Please design the lever by which an air cylinder turns a paddle hub. The cylinder's whole stroke of 100 mm must give exactly 90 degrees; its force is up to 480 N. The cylinder's rear pin stands in line with the two end positions of the rod's pin.

The hub's end is 44 mm square, with four M5 threads on a 44 mm circle, towards the corners. A bearing of 32 mm outside diameter lies flush in that end and needs something to keep its outer ring in. An 18 mm sleeve, which doesn't turn, passes through the middle. The rod's eye runs on a 10 mm shoulder screw with an M8 thread, on the hub's side of the lever. Beyond the hub there are 24 mm to the next plate.

The hub is used in two places, and the lever stands 45 degrees differently in each. Make one part for both: 120 a year.

The chord of a quarter turn is 1.41 times the lever's length, so a 100 mm stroke asks for 70.7 mm between centres.

I cut it from 10 mm S235. That thickness gives the M8 shoulder screw 10 mm of thread and leaves 14 mm for screw heads in front of the next plate. The outline tapers from a radius of 30 mm round the hub to 13 mm at the pin. Strength isn't the issue: 40 mm from the pin the moment is 19 N m on a section about 47 x 10 mm, 5 MPa.

The middle hole is 28 mm. It clears the sleeve and laps 2 mm over the bearing's outer ring all round. Eight 5.5 mm holes on the 44 mm circle, where four would hold it, let the same lever stand at every 45 degrees. It is zinc plated.

CAD program (OpenSCAD, mm):

```openscad
// Swing lever.

$fn = 96;

STROKE = 100;
HUB_BORE = 26;
LEVER_L = STROKE / sqrt(2);
LEVER_T = 10;
LEVER_CIRCLE = 44;
CLEAR_5 = 5.5;
eps = 0.01;

// Two round ends, at the origin and at length along x, and the taper between them.
module lobe(r0, r1, length) {
    hull() {
        circle(r0, $fn = 192);
        translate([length, 0]) circle(r1);
    }
}

module hole(d) {
    translate([0, 0, -eps]) cylinder(d = d, h = LEVER_T + 2 * eps);
}

// Eight holes let it stand on the hub at any eighth of a turn.
module swing_lever() {
    difference() {
        linear_extrude(LEVER_T) lobe(30, 13, LEVER_L);
        hole(HUB_BORE + 2);
        translate([LEVER_L, 0, 0]) hole(8);
        for (i = [0:7])
            rotate([0, 0, i * 360 / 8])
                translate([LEVER_CIRCLE / 2, 0, 0]) hole(CLEAR_5);
    }
}

swing_lever();
```
